This is the right-hand wall of a tabletop chest of drawers. It carries the shelves, guides the drawers and shows its outer face and front edge. Measure from the lower front corner of its inner face.

- Four boards, 10 thick, have upper faces at 42, 120, 182 and 236 mm. They run from 18 to 145 back, and their ends reach 3 past the inner face.
- A rail fronts each board, from 0 to 18 back. Its tenon, also 3 long, lies at 12 to 18. The lowest rail is 42 high, the others 10. Each has a nail pilot 6.5 back, 5 below its upper face.
- The back, 5 thick, lies at 145 to 150 and reaches 2.8 past the inner face.
- The top sits on this part's upper end at 240. Its end face is 9 outside the inner face, and a moulding lies flat across both.
- A plinth strip outside is pinned at 30 and 120 back, 9 up.

It takes 25 N from above. Room air varies from 30 to 70 % humidity.

The wall has to hold four boards at fixed heights without showing a joint at the front. It is mahogany, 150 × 240 × 9 mm, with upright grain, so it swells from front to back and keeps the drawer openings' height.

The top's end face sets the 9 mm thickness. Housings 3 mm deep take the boards and leave 6 mm of wood. They are 10.2 high for a 10 mm board, and stop 9.5 from the front, where the rail's shoulder covers them. The cutter leaves 2.5 mm corners there, clear of the square tenon that starts at 12. A groove below takes the deep rail's tenon, and a rebate 5 × 3 takes the back.

Everything inside is routed from one face, with the 1.1 mm nail pilots drilled in the same set-up. They go right through, because the nails come from outside and many stand near an edge. The plinth's pilots are blind, 4 deep. The outer front edge is softened to 1.5 mm.

CAD program (FreeCAD, mm):

```python
"""Right side. The inner face lies on y = 0."""

import FreeCAD as App
import Part
from FreeCAD import Vector

DEPTH = 150
SIDE_T = 9
RAIL_T = 10  # the boards behind the rails are as thick
BOTTOM_RAIL_H = 42
OPENINGS = (68, 52, 44)  # heights, from the bottom up
EDGE_R = 1.5  # softened edges of case sides and drawer fronts
RAIL_D = 18
TENON_T = 6  # stub tenons of the rails
TOP_REBATE = 4  # the sides and the back run up into the top
HOUSING = 3  # depth of housings and rebates
HOUSING_R = 2.5  # the cutter's corners
BACK_T = 5
FIT = 0.2  # play in housings and grooves
INSIDE_D = DEPTH - BACK_T
HOUSING_X = RAIL_D - TENON_T - HOUSING_R  # housings stop here, behind the rails' shoulders
LEVELS = [BOTTOM_RAIL_H + sum(OPENINGS[:k]) + k * RAIL_T for k in range(4)]  # upper faces of the boards
CASE_H = LEVELS[-1]
SIDE_H = CASE_H + TOP_REBATE
NAIL_PILOT = 1.1
PIN_PILOT = 0.8
SIDE_PILOT_L = 4  # in the sides, for the plinth's pins
RAIL_NAIL = 6.5
SHELF_NAILS = (RAIL_NAIL, 99, 116, 133)
NAIL_ROWS = ((RAIL_NAIL, 22, 127), SHELF_NAILS, SHELF_NAILS, (RAIL_NAIL, 78, 135))  # from the front, at each level
SIDE_NAILS = [(x, z - RAIL_T / 2) for z, row in zip(LEVELS, NAIL_ROWS) for x in row]
PLINTH_PINS, PLINTH_PIN_Z = (30, DEPTH - 30), 9

side = Part.makeBox(DEPTH, SIDE_T, SIDE_H, Vector(0, -SIDE_T, 0))
front_edge = Vector(0, -SIDE_T, SIDE_H / 2)
side = side.makeFillet(EDGE_R, [e for e in side.Edges if e.CenterOfMass.isEqual(front_edge, 1e-6)])

housings = []
for z in LEVELS:
    housing = Part.makeBox(DEPTH, HOUSING, RAIL_T + FIT, Vector(HOUSING_X, -HOUSING, z - RAIL_T))
    corners = [e for e in housing.Edges if e.BoundBox.YLength > HOUSING / 2]
    housings.append(housing.makeFillet(HOUSING_R, corners))

# groove for the bottom rail
groove = Part.makeBox(
    TENON_T + FIT, HOUSING, BOTTOM_RAIL_H - RAIL_T / 2, Vector(RAIL_D - TENON_T - FIT, -HOUSING, 0)
)
# rebate for the back
rebate = Part.makeBox(BACK_T, HOUSING, SIDE_H, Vector(INSIDE_D, -HOUSING, 0))
side = side.cut(housings).cut(groove).cut(rebate)

# nail and pin holes, from the outer face
holes = [
    Part.makeCylinder(NAIL_PILOT / 2, SIDE_T, Vector(x, -SIDE_T, z), Vector(0, 1, 0))
    for x, z in SIDE_NAILS
]
holes += [
    Part.makeCylinder(PIN_PILOT / 2, SIDE_PILOT_L, Vector(x, -SIDE_T, PLINTH_PIN_Z), Vector(0, 1, 0))
    for x in PLINTH_PINS
]
result = side.cut(holes).removeSplitter()
Part.show(result)
```
